Two ferrite blocks, each 100 x 115 x 28.5 mm and 1.6 kg, lie end to end on a steel yoke and form a pole 100 x 230 mm. Their own pull holds them, but a knock in transport could shift or chip them, so they need caging.

Heights are from the yoke's face. A frame 4.76 mm high surrounds the pole on three sides, with 0.6 mm of play in all; one 230 mm side is open. Along both 100 mm ends it has rails 9.5 mm wide with tapped M3 holes, 35 mm either side of the pole's middle and 120.8 mm from its centre. The yoke is slid over a vacuum pocket whose wall can come as near as 29.4 mm. Nothing may lead flux from the pole face back to the yoke. Bakes reach 350 °C in air. Quantity: four a pump, 2,000 a year.

Only 0.9 mm is free between the magnets and the passing wall, so the cover has to be thin sheet. I use 0.46 mm 304L, which brings the top to 28.96 mm and leaves 0.4 mm at the worst. Being practically non-magnetic, it doesn't short the pole to the yoke, and it bears the bake without a coating.

The section is a top hat. The web lies over both blocks, the ends run down to the frame, and flanges rest on its rails, each with two 3.4 mm holes for M3 screws. The ends stand 230.6 mm apart inside, the same play as the frame.

On the frame's open side a flap, 228.6 mm long, folds down to half the magnets' height and stops them sliding out. Laser cutting and a few bends make it from one blank. Web and flap end short of the corners, so the bends don't run into each other.

The model, in build123d:

```python
"""Magnet cover."""

from build123d import *

PLATE_T = 4.76  # height of the magnet frame
COVER_R = 1
SHIELD_T = 0.46
M3_CLEAR = 3.4
MAGNET_W = 100
MAGNET_H = 115
MAGNET_T = 28.5
FRAME_RAIL = 9.5
FRAME_PLAY = 0.6
POLE_W, POLE_H = MAGNET_W + FRAME_PLAY, 2 * MAGNET_H + FRAME_PLAY
CAGE_W, CAGE_PITCH, CAGE_HOLE = POLE_W - 2 * COVER_R, 70, 5.5


def mirrored(half):
    """A line that is symmetric about its second axis, from its right half."""
    return [(-u, v) for u, v in reversed(half)] + half


CAGE_Y, CAGE_Z = (POLE_H + SHIELD_T) / 2, MAGNET_T + SHIELD_T / 2
CAGE_LINE = mirrored([(CAGE_Y, CAGE_Z), (CAGE_Y, PLATE_T + SHIELD_T / 2), (POLE_H / 2 + FRAME_RAIL, PLATE_T + SHIELD_T / 2)])
STOP_LINE = [(CAGE_W / 2, CAGE_Z), (-(POLE_W + SHIELD_T) / 2, CAGE_Z), (-(POLE_W + SHIELD_T) / 2, MAGNET_T / 2)]
STOP_W = POLE_H - 2 * COVER_R


def bent_section(line, t, r):
    """The section of a sheet of thickness t, bent at inside radius r along its middle line."""
    with BuildSketch() as section:
        with BuildLine():
            FilletPolyline(*line, radius=r + t / 2)
        trace(line_width=t)
    return section.sketch


def cage_holes():
    return GridLocations(CAGE_PITCH, POLE_H + 2 * CAGE_HOLE, 2, 2)


with BuildPart() as cover:
    extrude(Plane.YZ * bent_section(CAGE_LINE, SHIELD_T, COVER_R), CAGE_W / 2, both=True)
    extrude(Plane.XZ * bent_section(STOP_LINE, SHIELD_T, COVER_R), STOP_W / 2, both=True)
    with cage_holes():
        Hole(M3_CLEAR / 2)

result = cover.part
```
